Circuit boards in a small quadcopter must be kept from the shake of its rotors, with a soft bush in each mounting hole; 160,000 are needed a year. The board is 1.0 mm thick, its hole 3.0 mm across, and an M2 screw runs through the middle. Measured from the board's underside, hard clamping faces 4 mm across sit at -0.9 mm and +2.4 mm once the nuts are tight. Each bush carries about 3 N in a crash, near parts that run hot.

Heat and softness together suggest silicone, pressed in a mould that splits along the axis, round a pin for the bore.

The bush has a waist of 3.0 mm, as long as the board is thick, between two flanges of 4.2 mm. Each flange overlaps the edge of the hole by 0.6 mm and keeps the board off the metal. The bore is 2.0 mm, so the bush sits on the screw without play.

The flanges are moulded longer than their fitted space, 1.02 mm below and 1.59 mm above. The nuts squeeze them by 12 %, so the board can't rattle when the parts vary a little. The lower flange has a 0.4 mm bevel that eases it through the hole. Its tip is still 3.4 mm across, 0.4 mm wider than the hole, so the soft flange must be pinched to start it and then drawn through.

The model, in build123d:

```python
"""Grommet. At its free length, which the nuts squeeze; z = 0 is the board's underside."""

from build123d import *

M2 = 2
BOARD_T = 1
BOARD_HOLE = 3
GROMMET_D, GROMMET_LONG, GROMMET_SHORT, GROMMET_SQUEEZE = 4.2, 1.4, 0.9, 0.12  # lengths as fitted


def outline(points, radius=0):
    """A polygon; radius rounds all its corners, or each by a list."""
    area = sum(a[0] * b[1] - a[1] * b[0] for a, b in zip(points, points[1:] + points[:1]))
    radii = radius if isinstance(radius, list) else [radius] * len(points)
    with BuildSketch() as shape:
        Polygon(*(points if area > 0 else points[::-1]), align=None)
        for point, r in zip(points, radii):
            if r:
                fillet(shape.vertices().sort_by_distance((*point, 0))[0], r)
    return shape.sketch


bore, waist, outer = M2 / 2, BOARD_HOLE / 2, GROMMET_D / 2
foot, top = -GROMMET_SHORT / (1 - GROMMET_SQUEEZE), BOARD_T + GROMMET_LONG / (1 - GROMMET_SQUEEZE)
with BuildPart() as grommet:
    with BuildSketch(Plane.XZ):
        add(outline([(bore, foot), (outer - 0.4, foot), (outer, foot + 0.4), (outer, 0), (waist, 0), (waist, BOARD_T), (outer, BOARD_T), (outer, top - 0.3), (outer - 0.3, top), (bore, top)]))
    revolve(axis=Axis.Z)

result = grommet.part
```
